- Body of a tiny peristaltic pump under a display robot's abdomen.
- Datum: the gear motor's front face, on its shaft; z along the shaft away from the motor, y up.
- Motor: 10 wide, 8 high, 18 long, with a 3 mm boss and M1.4 threads at x = ±3.6. Its terminals need access. Peak torque 25 N mm.
- Three rollers run at z = 4.8 to 8.0 and reach a radius of 5.5, less 0.05 of play under load. Round the lower half turn they press a silicone tube, 1 × 2 mm, against the housing. Its two walls, 1.0 together, must be squeezed to 0.75.
- The tube's ends leave rearward at x = ±5.2, y = 4.5.
- A rear cover is held by two 1.4 mm tapping screws at x = ±5.8, y = -5.8.
- The abdomen rests on top at y = 7.5, on two ribs 9 mm apart inside. Between the ribs its underside lies at y = 8.5, and at y = 9.9 in a recess from z = -18 to 7.4.
- 10 a year.

The squeeze fixes the one size that matters: 5.5 - 0.05 + 0.75 = 6.2 mm race radius. Powder printing can't hold a 0.25 mm squeeze, so the PA12 housing is printed with stock on the race. Race and motor pilot are then machined in one set-up, which keeps them on one axis. The motor's seat on the bulkhead stays as printed, though, and 0.1 mm of slant over the motor's 8 mm height would shift the rollers, 6.4 mm behind it, by 0.08 mm, a third of the squeeze. So the motor's two screw holes are drilled first, and for that set-up the body is screwed through them to a flat stub. The race then comes out square to the seat. Apart from the screw holes, everything else stays as printed.

The body is 15 mm square and 28.2 mm long. A 2 mm bulkhead separates motor and rollers. It has a 3.02 mm hole for the motor's boss and sunk holes for its two screws. Behind the bulkhead, the race is a half circle round the lower side. Above the shaft, the chamber runs straight up, so the tube's ends can rise and turn rearward without being pinched.

The motor slides in from the front, and its can lies open below, which gives access to the terminals. On top, a key 8.7 mm wide fits between the 9 mm ribs and lines the pump up for gluing. Screw pilots for the cover are 4.8 mm deep.

CAD program (FreeCAD, mm):

```python
"""Pump housing."""

import FreeCAD as App
import Part
from FreeCAD import Vector

RIB_W = 3.0
SEAM_W, SEAM_DEEP = 0.6, 0.2
M14_CLEAR = 1.6
M14_PILOT = 1.1
PATCH_FRONT = -12
PATCH_L = 25.4
VEIN_Y = 6
PUMP_W, PUMP_FRONT, PUMP_FACE_X, PUMP_WALL = 15, -19.5, -30, 1.2
BULKHEAD = 2
PUMP_REAR = 8.7
BOSS_HOLE = 3.02
SCREW_DEEP = 4.8
RACE_R, CHAMBER_TOP = 6.2, 5.9  # the race and the motor's pilot are machined in one set-up
COVER_SCREWS = [(-5.8, -5.8), (5.8, -5.8)]
GEARBOX_L = 7
MOTOR_SCREW_X = 3.6


def chamber_plan(z):
    left, right = Vector(-RACE_R, 0, z), Vector(RACE_R, 0, z)
    top_right, top_left = Vector(RACE_R, CHAMBER_TOP, z), Vector(-RACE_R, CHAMBER_TOP, z)
    return Part.Face(Part.Wire([
        Part.Arc(left, Vector(0, -RACE_R, z), right).toShape(),
        Part.LineSegment(right, top_right).toShape(),
        Part.LineSegment(top_right, top_left).toShape(),
        Part.LineSegment(top_left, left).toShape(),
    ]))


def rounded_block(width, radius, z, height):
    block = Part.makeBox(width, width, height, Vector(-width / 2, -width / 2, z))
    upright = [e for e in block.Edges if e.BoundBox.ZLength > height / 2]
    return block.makeFillet(radius, upright)


inside = PUMP_W - 2 * PUMP_WALL
housing = rounded_block(PUMP_W, 0.4, PUMP_FRONT, PUMP_REAR - PUMP_FRONT)

# seam between the pump's head and its drive
seam = Part.makeBox(PUMP_W + 1, PUMP_W + 1, SEAM_W, Vector(-(PUMP_W + 1) / 2, -(PUMP_W + 1) / 2, 0))
seam = seam.cut(rounded_block(PUMP_W - 2 * SEAM_DEEP, 0.4, -1, SEAM_W + 2))
housing = housing.cut(seam)

# key between the abdomen's ribs, in the recess
key_w = 2 * VEIN_Y - RIB_W - 0.3
key = Part.makeBox(key_w, 1.2 + SEAM_DEEP, PATCH_L - 0.4,
                   Vector(-key_w / 2, PUMP_W / 2 - SEAM_DEEP, PUMP_FACE_X - PATCH_FRONT + 0.2))
housing = housing.fuse(key).removeSplitter()

housing = housing.cut(Part.makeBox(inside, inside, -PUMP_FRONT, Vector(-inside / 2, -inside / 2, PUMP_FRONT)))

# the motor's can lies open below
open_w = 2 * PUMP_WALL + 1
housing = housing.cut(Part.makeBox(inside, open_w, -PUMP_FRONT,
                                   Vector(-inside / 2, -inside / 2 - open_w / 2, PUMP_FRONT - GEARBOX_L - 1)))

housing = housing.cut(chamber_plan(BULKHEAD).extrude(Vector(0, 0, PUMP_REAR - BULKHEAD)))
housing = housing.cut(Part.makeCylinder(BOSS_HOLE / 2, BULKHEAD))

for x in (-MOTOR_SCREW_X, MOTOR_SCREW_X):
    housing = housing.cut(Part.makeCylinder(M14_CLEAR / 2, BULKHEAD, Vector(x, 0, 0)))
    housing = housing.cut(Part.makeCylinder(1.15, 0.8, Vector(x, 0, BULKHEAD - 0.8)))

for x, y in COVER_SCREWS:
    housing = housing.cut(Part.makeCylinder(M14_PILOT / 2, SCREW_DEEP, Vector(x, y, PUMP_REAR - SCREW_DEEP)))

result = housing.removeSplitter()
Part.show(result)
```
